A robot's cables rise through the middle of its hollow waist gearbox. This part keeps them away from the turning gears and closes the inner side of the grease room. It stands still while the robot turns round it. 600 a year.

Datum: the underside of the fixed base, z upward on the waist axis.
- The base has a 104 bore from 0 to 34. Below it there is free room.
- Above that, up to 166, the gearbox has a 104 bore. From 112 up this is a gear sleeve that spins at up to 1,100 rpm.
- A lip seal for a 100 shaft sits in the turret from 197 to 210 and turns at 22 rpm.
- Nothing may rise above 216.

The harness is 35 thick and twists half a turn each way. Leave at least 80 clear for it and its plugs.

The seal rubs on this part for its whole life, so I take steel tube that can be hardened there: C45, turned, with the seal's land hardened and ground to 100.

Only the foot is fastened. It is 104.08 over a length of 34, a press fit in the base. The rest is 100, so it slides up through the base's bore without marking the land, and it leaves 2 mm all round inside the spinning sleeve. A collar of 110, 3 thick, stops it at the underside.

The bore is 90 throughout, over the 80 asked, and leaves a wall of 5 at the land. The top ends at 214, above the seal and 2 below the limit. Both ends of the bore are chamfered 1.5 where the harness passes.

The part in CadQuery (millimetres):

```python
"""J1 cable tube."""

import cadquery as cq

SHOULDER_HEIGHT = 1620
TURNED_PRESS = 0.08  # on the shaft's diameter
TUBE, TUBE_SEAT, TUBE_BORE = 100, 104, 90
PILOT_DEPTH = 6  # recess that takes a reducer's carrier
FLOOR_THICK = 25
PEDESTAL_HEIGHT = 1110
BASE_FLOOR = 36
WAIST_HEIGHT = FLOOR_THICK + PEDESTAL_HEIGHT + BASE_FLOOR  # output face of the J1 reducer
WAIST_LEVEL = WAIST_HEIGHT - SHOULDER_HEIGHT
DOME_TOP = -275

# Only the foot is a press fit; the seal's land passes that bore without touching.
seat, collar = TUBE_SEAT + TURNED_PRESS, TUBE_SEAT + 6
seat_length = 34
length = DOME_TOP - 2 - WAIST_LEVEL + BASE_FLOOR + PILOT_DEPTH

foot = cq.Workplane("XY").circle(seat / 2).extrude(seat_length).faces(">Z").edges().chamfer(0.4)
land = cq.Workplane("XY").circle(TUBE / 2).extrude(length).faces(">Z").edges().chamfer(1.5)

body = (
    cq.Workplane("XY")
    .circle(collar / 2)
    .extrude(-3)
    .faces("<Z")
    .edges()
    .chamfer(0.5)
    .union(foot)
    .union(land)
    .faces(">Z")
    .workplane()
    .hole(TUBE_BORE)
)

result = body.edges("%CIRCLE").edges(cq.selectors.RadiusNthSelector(0)).chamfer(1.5)
```
